Needed: 1,000 bobbins a year, each holding at least 8 m of 0.2 mm cotton inside a sewing machine's shuttle. The bobbin spins between two hollow centres with mouths 16.2 mm apart, one 1.9 mm and the other 1.3 mm across, each taking a point about 0.9 mm deep under a 0.9 N spring; the pocket round it is 7.5 mm in diameter, with a 2 mm corner radius at the end that is level with the wider centre. For filling, a winder holds it between similar 1.3 mm hollows and drives it by a 1 mm peg, 2.3 mm off the axis, and the user may put it in either way round.

The centres fix the length: 16.2 + 2 x 0.9 = 18 mm over the points. The journals are 1.2 mm across with chamfered tips, to enter the 1.3 mm hollows.

Flanges of 7 mm turn freely in the 7.5 mm pocket. The journals are 2 mm long, which holds the flanges 1.1 mm from the pocket's end, where its corner radius would otherwise touch them. Between the flanges there are 12.6 mm on a 2.2 mm core, or 437 mm³. At 0.04 mm² a thread that is about 10.9 m.

A 1.2 mm hole for the peg goes through both flanges, and the two halves are alike, so either end fits the winder. I turn it from free-cutting brass: it cuts cleanly at these small diameters, needs no plating and runs well in steel centres.

CAD program (CadQuery, mm):

```python
"""Bobbin. The winder's peg goes into the hole in either flange."""

import cadquery as cq

BOBBIN_LENGTH = 18
HOLLOW = 1.3
PEG_RADIUS = 2.3
PEG = 1

flange = BOBBIN_LENGTH / 2 - 2
half = (
    cq.Workplane("XY")
    .workplane(offset=flange - 0.7)
    .circle(7 / 2)
    .extrude(0.7)
    .faces(">Z")
    .chamfer(0.3)
    .faces(">Z")
    .workplane()
    .circle((HOLLOW - 0.1) / 2)
    .extrude(BOBBIN_LENGTH / 2 - flange)
    .faces(">Z")
    .chamfer(0.5)
)

bobbin = (
    cq.Workplane("XY")
    .circle(2.2 / 2)
    .extrude(flange - 0.7, both=True)
    .union(half)
    .union(half.mirror("XY"))
    .copyWorkplane(cq.Workplane("XY", origin=(0, 0, flange)))
    .pushPoints([(PEG_RADIUS, 0)])
    .hole(PEG + 0.2, 2 * flange)
)

result = bobbin
```
